- A coloured inlay decorates the outer face of a robotic mower's drive wheel. 120,000 a year.
- Datum: the wheel's axis, with one spoke at 0 degrees, mm.
- Its seat is a dished face that sinks 6.5 from radius 88 to radius 31. It is bordered by a 1.2 high edge at radius 88.4, and ends at radius 30.5, where it slopes down to the hub.
- Six spokes, 60 degrees apart and about 26 wide, separate deep pockets that reach out to radius 81.5. The pockets stay open.
- On every spoke but the one at 0 degrees, the wheel has a raised land, 15 wide and 1 high, from radius 47.3 outward.
- Holes through the 3.2 thick face: six of 3.9 at radius 39 on the spokes, and six of 2.3 at radius 86.2 between them. The back of the face is open during assembly.
- Wet grass, grit and sun at 35 rpm; no driving load.

One piece has to reach all six spokes without covering the pockets. It is a single line: a ring from radius 83 to 88 that dips into each spoke and returns. Each dip is 23 mm wide on a 26 mm spoke, so the edge stays off the pocket.

On five spokes the line runs round the wheel's land with 0.3 mm of room. The sixth has no land, so the inlay fills it. A single gate on this wide spoke would not do: round the lands, the melt would run about 450 mm to the far spoke, 225 times the thickness, and ASA manages about 150 times. Three gates, at the inner tips of the spokes at 0, 120 and 240 degrees, cut the run to about 170 mm, or 85 times. Their runner lies in the open middle.

The inlay is moulded in ASA for lasting colour, 2 mm thick, and dished like its seat so that it lies flat without stress. It stands 1 mm above the lands.

Grit and wet would work under glue. Twelve pegs press into the holes, 4 mm ones near the hub and 2.4 mm ones in the narrow ring. Their tails are melted over behind the face. Solid pegs would be 2 and 1.2 times as thick as the inlay, and would leave sink marks in its visible face. So each has a bore, 6.7 deep from the tail's end to the inlay's underside: 2 mm at its mouth in the 4 mm pegs, which leaves a wall of about 1 mm, and 1.2 mm in the 2.4 mm pegs, which leaves about 0.6 mm. The bores narrow toward the inlay by 0.55 degrees a side, so that their core pins draw.

The model, in CadQuery:

```python
"""Wheel inlay. One line that runs round the rim and dips into each spoke."""

import math
import cadquery as cq

PEG = 4
PEG_TAIL = 3.5
TYRE_R, TYRE_W, WHEEL_FACE, WHEEL_DISH, WHEEL_WALL = 100, 32, 30, 6.5, 3.2  # the face sinks by the dish from the rim toward the hub
SPOKES = 6
INLAY_R, INLAY_LINE, INLAY_HALF, SLOT_HALF, INLAY_TIP, SLOT_TIP, INLAY_T = 88, 5, 11.5, 7.8, 31, 47, 2
INLAY_PEG_R = 39


def polar(r, degrees):
    return r * math.cos(math.radians(degrees)), r * math.sin(math.radians(degrees))


def rod(start, way, length, d, draft):
    """A round of diameter d at its start, which narrows by the draft."""
    end_r = d / 2 - length * math.tan(math.radians(draft))
    return cq.Workplane(obj=cq.Solid.makeCone(d / 2, end_r, length, cq.Vector(*start), cq.Vector(*way)))


def peg(x, y, root, seat, d):
    """A peg that points down; its tail stands out of the seat, to be heat-staked."""
    return rod((x, y, root), (0, 0, -1), root - seat + PEG_TAIL, d, 0.55)


def turned(profile):
    """The solid of revolution about z of a profile of (r, z)."""
    return cq.Workplane("XZ").polyline(profile).close().revolve(360, (0, 0, 0), (0, 1, 0))


def spun(shape, angles):
    return [shape.rotate((0, 0, 0), (0, 0, 1), a) for a in angles]


def evenly(count, first=0.0):
    return [first + 360 * k / count for k in range(count)]


def spoke_tongue(tip, half):
    return (
        cq.Workplane("XY")
        .box(TYRE_R - tip, 2 * half, TYRE_W + 2, centered=(False, True, False))
        .translate((tip, 0, 0))
        .edges("|Z").edges("<X")
        .fillet(half - 0.1)
    )


def inlay_pegs():
    return [(*polar(INLAY_PEG_R, a), PEG) for a in evenly(SPOKES)] + [(*polar(INLAY_R - 1.8, a), 2.4) for a in evenly(SPOKES, 180 / SPOKES)]


def face_z(r):
    return WHEEL_FACE - WHEEL_DISH * (INLAY_R - r) / (INLAY_R - INLAY_TIP)


def dished(low, high):
    """The layer between two heights over the wheel's dished face."""
    inner, outer = INLAY_TIP - 6, TYRE_R + 4
    return turned([(inner, face_z(inner) + low), (outer, face_z(outer) + low), (outer, face_z(outer) + high), (inner, face_z(inner) + high)]).rotate((0, 0, 0), (0, 0, 1), 17)


# The opening inside the rim, less the spokes
opening = cq.Workplane("XY").circle(INLAY_R - INLAY_LINE).extrude(TYRE_W + 2)
for tongue in spun(spoke_tongue(INLAY_TIP, INLAY_HALF), evenly(SPOKES)):
    opening = opening.cut(tongue)

inlay = cq.Workplane("XY").circle(INLAY_R).extrude(TYRE_W + 2).cut(opening)
for slot in spun(spoke_tongue(SLOT_TIP, SLOT_HALF), evenly(SPOKES)[1:]):
    inlay = inlay.cut(slot)


def corners(radius):
    """A filter for the upright edges where the line turns at this radius."""
    def chosen(edge):
        c = edge.Center()
        return abs(math.hypot(c.x, c.y) - radius) < 0.01 and abs(c.y) > 1 and (radius < INLAY_R or c.x < INLAY_R - 5)
    return chosen


for radius, size in ((INLAY_R, 4), (INLAY_R - INLAY_LINE, 1.5)):
    inlay = inlay.edges("|Z").filter(corners(radius)).fillet(size)

inlay = inlay.intersect(dished(0, INLAY_T))

for x, y, d in inlay_pegs():
    face = face_z(math.hypot(x, y))
    inlay = inlay.union(peg(x, y, face + 1, face - WHEEL_WALL, d))
    # A bore from the tail's end to the inlay's underside prevents a sink mark in the visible face
    inlay = inlay.cut(rod((x, y, face - WHEEL_WALL - PEG_TAIL), (0, 0, 1), WHEEL_WALL + PEG_TAIL, d / 2, 0.55))

result = inlay
```
